This piece carries a servo motor on its machine and holds the front bearing. Take z = 0 at the mounting face, plus toward the machine.

- Machine: pilot 114.3 mm (+0/−0.076), 3.2 high; four 3/8-16 threads on 149.23 at 45°.
- Shaft seal 40 × 7, flush with the pilot; behind it a circlip sweeping 34 mm, at z −5.7 to −7.
- Steel bearing sleeve, 58.1 outside, z −7 to −21.8. The 52 mm bearing in it stops at −7.
- Bearing retainer, 80 across: three M4 at radius 34, first at 90°.
- Motor housing: joint at z −12.7, bore 99, O-ring 96 × 1.5. Four M5 bolts at (±31.8, ±50.7), 7 kN each; 5 mm dowel at (50.7, 31.8).

The bearing brings 512 N across and 330 N along; torque is 34 N m. It runs at 124 °C and gets splashed. Stay within 140 mm square. 1,200 a year.

Bearing seat, seal seat, pilot and spigot must share one axis, and there is a lot of air between them. A gravity die casting in A356 leaves that air out, and turning makes the fits.

The plate is 127 mm square and 12.7 thick, which leaves about 6 mm outside the mounting threads. Behind the face, drafted pockets separate a 66 mm bearing hub from the spigot and leave 7.2 mm of metal behind the pilot's face. Three 10 mm bosses carry the retainer's screws, with 4 mm ribs between them.

The sleeve's seat is 58 mm, so the sleeve goes in 0.1 tight and stays tight when hot. A 37 mm opening lets the circlip in from the front, and the 1.2 mm web around it stops the seal.

The M5 threads go right through, so no bolt can bottom; they lie outside the O-ring and the pilot. The retainer's holes are blind, so that water cannot pass the seal through them.

The model, in build123d:

```python
"""Front flange."""

from math import radians, tan
from build123d import *

FLANGE = 127
FLANGE_T = 12.7
FLANGE_R = 9.5
MOUNT_PCD = 149.23
MOUNT_D = 9.525
MOUNT_CSK = 11.2
PILOT_D, PILOT_H = 114.27, 3.2  # NEMA 56C pilot, 4.497 to 4.500 in
LEAD = 0.5  # lead-in of bores, seats and spigots
DRAFT = 3  # cast pockets
CAST_R = 2  # cast fillets
HUB_D, POCKET_D, POCKET_X = 66, 88, -4  # ribbed pocket behind the face
RIB_T, BOSS_W = 4, 10
WEB_D, RELIEF_D, RELIEF_L = 37, 46, 2  # stop for the seal, room for the circlip
FRONT_BORE = 99
SPIGOT_L, SPIGOT_PLAY = 6, 0.06
GLAND_W = 2
GLAND_DEEP = 1.15
GLAND_AT = 2
PASSAGE_A = 31.8
PASSAGE_B = 50.7
TIE_HOLES = [(i * PASSAGE_A, j * PASSAGE_B) for i in (1, -1) for j in (1, -1)]
SPARE_HOLES = [(y, x) for x, y in TIE_HOLES]
TIE_D = 5
TIE_CSK = 5.6
DOWEL_AT = SPARE_HOLES[0]
DOWEL_D = 5
DOWEL_IN = 6
DOWEL_FIT = 0.02
FRONT_BEARING = (25, 52, 15, 33.6)  # 6205: bore, outside, width, inner ring
FRONT_BEARING_X = -7
SHOULDER_X = FRONT_BEARING_X - FRONT_BEARING[2]
NIP = 0.2  # by which the front bearing stands proud of the hub, so that the retainer clamps it
HUB_X = SHOULDER_X + NIP
FRONT_SLEEVE_D = 58
SEAL_D = 40
SEAL_W = 7
RETAINER_D = 80
RETAINER_R = 34
RETAINER_SCREWS = 3
RETAINER_FIRST = 90
M4_TAP = 8.5
M4_DRILL = 10


def section(*points, rounded=(), radius=CAST_R):
    """The half section (r, z) of a round piece; the corners numbered in rounded get a radius."""
    with BuildSketch(Plane.XZ) as half:
        with BuildLine():
            Polyline(*points, close=True)
        make_face()
        if rounded:
            fillet([half.vertices().sort_by_distance((*points[k], 0))[0] for k in rounded], radius)
    return half.sketch


def spigot(bore, way):
    """The outside (r, z) of a spigot with its O-ring gland, from its root at z = 0 to its tip."""
    r, root = (bore - SPIGOT_PLAY) / 2, bore / 2 - GLAND_DEEP
    steps = [(r, 0), (r, GLAND_AT), (root, GLAND_AT), (root, GLAND_AT + GLAND_W), (r, GLAND_AT + GLAND_W), (r, SPIGOT_L - LEAD), (r - LEAD, SPIGOT_L)]
    return [(a, way * z) for a, z in steps]


def blind_hole(d, deep, tap_drill=None, drilled=None):
    """A hole from z = 0 down that ends in the drill's point; a tapped one is drilled deeper than its thread."""
    r, end = (tap_drill or d) / 2, drilled or deep
    core = [(r, -deep), (r, -end)] if tap_drill else []
    with BuildPart() as hole:
        revolve(section((0, 0), (d / 2, 0), (d / 2, -deep), *core, (0, -end - r / tan(radians(59)))), Axis.Z)
    return hole.part


def dowel_hole():
    return blind_hole(DOWEL_D - DOWEL_FIT, DOWEL_IN + 0.5, DOWEL_D - 0.2, DOWEL_IN + 1.5)


def flange_pockets():
    """The cast pockets between bearing hub and spigot, parted by ribs and the retainer's bosses."""
    mouth, span = HUB_X - 2, (POCKET_D - HUB_D) / 2
    with BuildPart() as pockets:
        with BuildSketch(Plane.XY.offset(mouth)):
            Circle(POCKET_D / 2)
            Circle(HUB_D / 2, mode=Mode.SUBTRACT)
            for first, width in ((RETAINER_FIRST, BOSS_W), (RETAINER_FIRST + 180 / RETAINER_SCREWS, RIB_T)):
                with PolarLocations((HUB_D + span) / 2, RETAINER_SCREWS, first):
                    Rectangle(span + 4, width, mode=Mode.SUBTRACT)
        extrude(amount=POCKET_X - mouth, dir=(0, 0, 1), taper=DRAFT)
        fillet(pockets.edges().filter_by(lambda edge: edge.center().Z > mouth + 1), CAST_R)
    return pockets.part


seal_floor, relief = PILOT_H - SEAL_W, FRONT_BEARING_X + RELIEF_L
with BuildPart() as flange:
    with BuildSketch():
        RectangleRounded(FLANGE, FLANGE, FLANGE_R)
    extrude(amount=-FLANGE_T)
    # pilot, spigot and bearing hub
    revolve(section((0, 0), (PILOT_D / 2, 0), (PILOT_D / 2, PILOT_H - LEAD), (PILOT_D / 2 - LEAD, PILOT_H), (0, PILOT_H)), Axis.Z)
    hub = RETAINER_D / 2 + 1
    revolve(section((0, -FLANGE_T), *[(r, z - FLANGE_T) for r, z in spigot(FRONT_BORE, -1)], (hub, -FLANGE_T - SPIGOT_L), (hub, HUB_X), (0, HUB_X)), Axis.Z)
    add(flange_pockets(), mode=Mode.SUBTRACT)
    # seats of the shaft seal and the bearing sleeve
    revolve(section((0, PILOT_H), (SEAL_D / 2 + LEAD, PILOT_H), (SEAL_D / 2, PILOT_H - LEAD), (SEAL_D / 2, seal_floor), (WEB_D / 2, seal_floor),
                    (WEB_D / 2, relief), (RELIEF_D / 2, relief), (RELIEF_D / 2, FRONT_BEARING_X), (FRONT_SLEEVE_D / 2, FRONT_BEARING_X),
                    (FRONT_SLEEVE_D / 2, HUB_X + LEAD), (FRONT_SLEEVE_D / 2 + LEAD, HUB_X), (0, HUB_X)), Axis.Z, mode=Mode.SUBTRACT)
    back = Plane.XY.offset(-FLANGE_T) * Rot(180, 0, 0)
    with Locations(Plane.XY, back), PolarLocations(MOUNT_PCD / 2, 4, 45):
        CounterSinkHole(MOUNT_D / 2, MOUNT_CSK / 2, FLANGE_T, 90)
    with Locations((0, 0, HUB_X)), PolarLocations(RETAINER_R, RETAINER_SCREWS, RETAINER_FIRST):  # blind, so that none passes the seal by
        add(blind_hole(4, M4_TAP, 3.3, M4_DRILL), rotation=(180, 0, 0), mode=Mode.SUBTRACT)
    with Locations(back), Locations(*TIE_HOLES):  # tapped through, outside the O-ring, so that no bolt can bottom
        CounterSinkHole(TIE_D / 2, TIE_CSK / 2, FLANGE_T, 90)
    with Locations((*DOWEL_AT, -FLANGE_T)):
        add(dowel_hole(), rotation=(180, 0, 0), mode=Mode.SUBTRACT)

result = flange.part
```
